Two small servo motors in a robot's forearm each drive a toothed belt. We want one piece that mounts either motor and lets a fitter tighten its belt.

Use the motor's axis and flange face as datum, with x along the belt. The motor is 60 mm square. It has a 50 mm pilot, 3 mm high, and four 5.5 mm holes on a 70 mm circle at 45°, with its screws put in from behind. The forearm offers two flat ledges, starting at y = ±34 mm, level with the flange face. They have M5 threads at x = ±21, y = ±42 mm.

The pulley's hub begins 9.5 mm above the flange face. The belt pulls with about 100 N, and its centre distance must adjust by 4 mm either way. The space is closed and dry. Quantity: 800 a year.

A flat plate across the two ledges does both jobs. It measures 68 × 100 mm and overlaps each ledge by 16 mm.

I make it 5 mm thick. That covers the motor's 3 mm pilot, gives the M5 motor screws one diameter of thread, and leaves 4.5 mm to the pulley's hub. With only 100 N of belt pull, 6061-T6 aluminium is strong enough and keeps the moving forearm light.

Adjustment comes from four slots along the belt, 5.5 mm wide with 8 mm between their end centres. The plate slides 4 mm either way and is then clamped by its screws.

The laser cuts outline and slots. The 50 mm pilot bore sets the motor's position, so it is milled, together with the four threads. The plate is symmetrical, so the same piece serves both motors. The bore's 0.5 mm lead-in is at z = 0, where the motor's pilot enters; on the pulley's side, at z = 5 mm, it wouldn't help the pilot in. The holes and slots match either way up, so the fitter must look for the lead-in and turn it to the motor.

The part in build123d (millimetres):

```python
"""Wrist motor plate."""

import math
from types import SimpleNamespace as Sizes
from typing import NamedTuple
from build123d import *

def top(z, x=0, y=0):
    return Plane((x, y, z), (1, 0, 0), (0, 0, 1))


def under(z, x=0, y=0):
    return Plane((x, y, z), (1, 0, 0), (0, 0, -1))


def polar(radius, degrees):
    return radius * math.cos(math.radians(degrees)), radius * math.sin(math.radians(degrees))


def ring(diameter, count, start=0):
    return [polar(diameter / 2, start + 360 * k / count) for k in range(count)]


def grid(xs, ys):
    return [(x, y) for x in xs for y in ys]


def oblong(x0, x1, y0, y1, radius):
    return [(x0 + radius, y0 + radius, radius), (x1 - radius, y0 + radius, radius), (x1 - radius, y1 - radius, radius), (x0 + radius, y1 - radius, radius)]


def tangents(circles, grow=0):
    """An outline is a band laid anticlockwise round circles (x, y, r); r < 0 is a hollow corner. Gives each straight run: start, end, outward angle."""
    runs = []
    for (ax, ay, ar), (bx, by, br) in zip(circles, circles[1:] + circles[:1]):
        out = math.atan2(by - ay, bx - ax) - math.acos((ar - br) / math.hypot(bx - ax, by - ay))
        nx, ny = math.cos(out), math.sin(out)
        runs.append(((ax + (ar + grow) * nx, ay + (ar + grow) * ny), (bx + (br + grow) * nx, by + (br + grow) * ny), out))
    return runs


class Facing(NamedTuple):
    """A machined face: all stock over the plane goes, inside the outline."""
    plane: Plane
    outline: list
    stock: float


class Bore(NamedTuple):
    """A round seat that goes in from the plane, with a lead-in."""
    plane: Plane
    d: float
    depth: float
    lead: float = 0


class Holes(NamedTuple):
    """Holes that go in from the plane. kind: clear, blind, tapped (blind), tapped through, reamed, or reamed blind. sunk: (diameter, height) of a counterbore or spot face over the plane."""
    plane: Plane
    points: list
    d: float
    depth: float
    kind: str = "clear"
    sunk: tuple = None
    pitch: float = None


class Groove(NamedTuple):
    """The groove in a face for an O-ring of that inside diameter."""
    plane: Plane
    d: float


PITCH = {3: 0.5, 4: 0.7, 5: 0.8, 6: 1, 8: 1.25, 10: 1.5, 12: 1.75, 16: 2, 20: 2.5}
CLEAR = {3: 3.4, 4: 4.5, 5: 5.5, 6: 6.6, 8: 9, 10: 11, 12: 13.5, 16: 18}
DRILL_POINT = 140
REAMED = 0.2  # left in a hole for the reamer
FACE_SEAL = Sizes(cord=2, wide=2.6, deep=1.5)  # O-rings between two faces, squeezed by a quarter
SERVO_60 = Sizes(square=60, body=60, flange=7, pilot=50, pilot_h=3, pcd=70, screw=5, shaft=14, shaft_l=30, collar=17, collar_l=4, key=5, key_l=20, end=5, stator=80, brake=33, encoder=22, plug=14)


def motor_ring(motor):
    return ring(motor.pcd, 4, 45)


SLIDE = 8  # travel of a motor plate in its slots
MOTOR_PLATE, MOTOR_PLATE_T, MOTOR_PLATE_SCREWS = oblong(-34, 34, -50, 50, 8), 5, grid((-21, 21), (-42, 42))
MOTOR_PLATE_BORE = Bore(under(0), SERVO_60.pilot, MOTOR_PLATE_T, 0.5)  # its lead-in faces the motor
MOTOR_PLATE_HOLES = Holes(top(MOTOR_PLATE_T), motor_ring(SERVO_60), 5, MOTOR_PLATE_T, "tapped through")


def outline(circles, grow=0):
    """The face inside a band round the circles."""
    if len(circles) == 1:
        (x, y, r), = circles
        return Face(Wire([Edge.make_circle(r + grow, Plane((x, y, 0)))]))
    runs, edges = tangents(circles, grow), []
    for (x, y, r), (_, start, before), (end, onward, after) in zip(circles, runs[-1:] + runs, runs):
        middle = before + ((after - before) % math.tau - math.tau * (r < 0)) / 2
        edges += [Edge.make_three_point_arc(start, (x + (r + grow) * math.cos(middle), y + (r + grow) * math.sin(middle)), end), Edge.make_line(end, onward)]
    return Face(Wire(edges))


def block(plane, circles, length, draft=0, edge=0, grow=0):
    """An outline drawn out of the plane, with draft, its far edge rounded."""
    with BuildPart() as made:
        with BuildSketch(plane):
            add(outline(circles, grow))
        extrude(amount=length, taper=draft)
        if edge:
            fillet(made.faces().sort_by(Axis(plane.origin, plane.z_dir))[-1].edges(), edge)
    return made.part


def spun(points, plane=Plane.XY):
    """A half section (r, z) turned about the plane's normal."""
    with BuildPart() as made:
        with BuildSketch(Plane(plane.origin, plane.x_dir, -plane.y_dir)):
            add(Face(Wire.make_polygon(points)))
        revolve(axis=Axis(plane.origin, plane.z_dir))
    return made.part


def drilled_depth(holes):
    """A blind thread is drilled three pitches deeper than it is tapped, and a blind pin hole 1 deeper than it is reamed."""
    return holes.depth + (3 * (holes.pitch or PITCH[holes.d]) if holes.kind == "tapped" else 1)


def cutters(feature):
    """What a machining feature takes away."""
    if isinstance(feature, Facing):
        return [block(feature.plane, feature.outline, feature.stock + 1)]
    if isinstance(feature, Groove):
        inner, outer = ((feature.d + FACE_SEAL.cord + side * FACE_SEAL.wide) / 2 for side in (-1, 1))
        return [spun([(inner, 0), (inner, -FACE_SEAL.deep), (outer, -FACE_SEAL.deep), (outer, 0)], feature.plane)]
    r, depth = feature.d / 2, feature.depth
    if isinstance(feature, Bore):
        mouth = [(r + feature.lead, 0), (r, -feature.lead)] if feature.lead else [(r, 0)]
        return [spun([(0, 0), *mouth, (r, -depth), (0, -depth)], feature.plane)]
    mouth = [(0, feature.sunk[1] + 1), (feature.sunk[0] / 2, feature.sunk[1] + 1), (feature.sunk[0] / 2, 0)] if feature.sunk else [(0, 0)]
    floor = [(0, -depth - (feature.kind == "blind") * r / math.tan(math.radians(DRILL_POINT / 2)))]
    if feature.kind in ("tapped", "reamed blind"):
        core, deep = r - ((feature.pitch or PITCH[feature.d]) if feature.kind == "tapped" else REAMED) / 2, drilled_depth(feature)
        floor = [(core, -depth), (core, -deep), (0, -deep - core / math.tan(math.radians(DRILL_POINT / 2)))]
    hole = spun([*mouth, (r, 0), (r, -depth), *floor])
    return [hole.moved(feature.plane.location * Pos(x, y)) for x, y in feature.points]


def machine(*features):
    """Cuts the features from the part that is being built."""
    add([tool for feature in features for tool in cutters(feature)], mode=Mode.SUBTRACT)


with BuildPart() as plate:
    with BuildSketch():
        add(outline(MOTOR_PLATE))
        with Locations(*MOTOR_PLATE_SCREWS):
            SlotCenterToCenter(SLIDE, CLEAR[5], mode=Mode.SUBTRACT)
    extrude(amount=MOTOR_PLATE_T)
    machine(MOTOR_PLATE_BORE, MOTOR_PLATE_HOLES)

result = plate.part
```
